Operator's side wall of a pipe cutter's cabinet, used with gloves. Millimetres from the wall's middle, x right and z up, seen from outside.
- Fills 528 × 330. M6 threads behind it: x ±83 and ±250 at z ±145; x ±250 at z ±56.
- Inside, on M4: board panel at x -91 and -30, z -34 and 33, and at x -103, -47 and 9, z -84; line filter at x -189 and -122, z -65; earth stud at (-150, -21), needing bare metal.
- Outside, on M4: gas blocks at x -231.5 and -212.5, z 122, and x -195.5 and -176.5, z 121.
- M12 × 1.5 cable gland, screwed in at (-206, 40).
- To be placed: 24 V controls with bushes of 22 (start, stop with 32 head, socket), 12 (jog, reset) and 8 (speed); mains parts of 16 (cord) and 12 (lamp, switch, breaker). Bushes are 12 long.
- Spatter outside. 40 a year.

The wall is a flat plate with many holes, so I laser-cut it from 6 mm 6061-T6 aluminium. Six millimetres gives the M12 × 1.5 gland four threads and leaves half of each 12 mm bush for its nut.

The 24 V controls form two rows near the top, at z 114 and 68, spaced 47 mm. That leaves 16 mm between the stop's 32 mm head and the start button's bezel, enough for a gloved finger. The four mains parts sit in one row at z -110, 178 mm below the nearest controls, so their wiring stays apart.

Bush holes have 0.3 mm of play; screw holes are 6.6 and 4.5 mm. At the earth stud a 14 mm spot face, 0.3 mm deep, gives the lug bare metal inside. The rest is powder-coated black against spatter, with the seats on the frame masked so that the wall is earthed there too.

The part in CadQuery (millimetres):

```python
"""Control wall.

The origin is the middle of the inner face: x right, y up (the brief's z), z outward.
The _AT places, PANEL_SCREWS and GAS_SET_SCREWS are (x, z) from the cabinet's front face and the bench; the wall's middle is at (MID_X, MID_Z).
"""

import cadquery as cq

CLEARANCE = {3: 3.4, 4: 4.5, 5: 5.5, 6: 6.6, 8: 9, 10: 11, 12: 13.5}


def grid(xs, ys):
    return [(x, y) for x in xs for y in ys]


def both(size):
    return (-size, size)


def about(centre, points):
    return [(centre[0] + x, centre[1] + y) for x, y in points]


def from_datum(datum, points):
    return [(x - datum[0], y - datum[1]) for x, y in points]


CAB_L = 540
CAB_W = 330  # square in section
PLATE = 6
EDGE = 20  # screws from the edges
RAIL_H = 50
INNER_L = CAB_L - 2 * PLATE
MID_X = CAB_L / 2
MID_Z = RAIL_H + CAB_W / 2
ROW = CAB_W / 2 - EDGE
LONG_STATIONS = (-250, -83, 83, 250)
SIDE_STATIONS = both(56)
UPPER_SCREWS = grid(LONG_STATIONS, [ROW])
LOWER_SCREWS = grid(LONG_STATIONS, [-ROW]) + grid(both(MID_X - EDGE), SIDE_STATIONS)
SIDE_SCREWS = UPPER_SCREWS + LOWER_SCREWS
START_AT, STOP_AT, JOG_AT = grid((138, 185, 232), [329])
RESET_AT, SPEED_AT, SOCKET_AT = grid((138, 185, 232), [283])
CORD_AT, LAMP_AT, POWER_AT, BREAKER_AT = grid((66, 99, 128, 155), [105])
CONTROL_BUSHES = {
    START_AT: 22, STOP_AT: 22, JOG_AT: 12, RESET_AT: 12, SPEED_AT: 8, SOCKET_AT: 22, CORD_AT: 16, LAMP_AT: 12, POWER_AT: 12, BREAKER_AT: 12,
}
BUSH_PLAY = 0.3  # on the holes in the wall
FILTER_AT = (114.5, 150)
FILTER_SCREWS = grid(both(33.5), [0])
EARTH_AT = (120, 194)
EARTH_SPOT_D = 14  # spot face for an earth lug, masked against the powder coat
EARTH_SPOT_DEPTH = 0.3
PANEL_SCREWS = grid((179, 240), (181, 248)) + grid((167, 223, 279), [131])
OXYGEN_AT = (48, 328)
FUEL_AT = (84, 345)
COIL_LEAD_AT = (64, 255)
MANIFOLD_SCREWS = grid(both(9.5), [-9])
GAS_SET_SCREWS = about(OXYGEN_AT, [(-x, -y) for x, y in MANIFOLD_SCREWS]) + about(FUEL_AT, MANIFOLD_SCREWS)  # the oxygen block stands on its head
WALL_TAP = 12  # M12 x 1.5 through; the thread stands at its major diameter


def pierce(body, diameter, points):
    """Round openings through the plate."""
    return body.faces(">Z").workplane(origin=(0, 0, PLATE)).pushPoints(points).hole(diameter)


def on_wall(*points):
    return from_datum((MID_X, MID_Z), points)


plate = cq.Workplane("XY").box(INNER_L, CAB_W, PLATE, centered=(True, True, False))
plate = pierce(plate, CLEARANCE[6], SIDE_SCREWS)
for place, bush in CONTROL_BUSHES.items():
    plate = pierce(plate, bush + BUSH_PLAY, on_wall(place))
plate = pierce(plate, CLEARANCE[4], on_wall(*PANEL_SCREWS, *about(FILTER_AT, FILTER_SCREWS), EARTH_AT))
plate = pierce(plate, CLEARANCE[4], on_wall(*GAS_SET_SCREWS))
plate = pierce(plate, WALL_TAP, on_wall(COIL_LEAD_AT))

earth_spot = cq.Workplane("XY").pushPoints(on_wall(EARTH_AT)).circle(EARTH_SPOT_D / 2).extrude(EARTH_SPOT_DEPTH)
result = plate.cut(earth_spot)
```
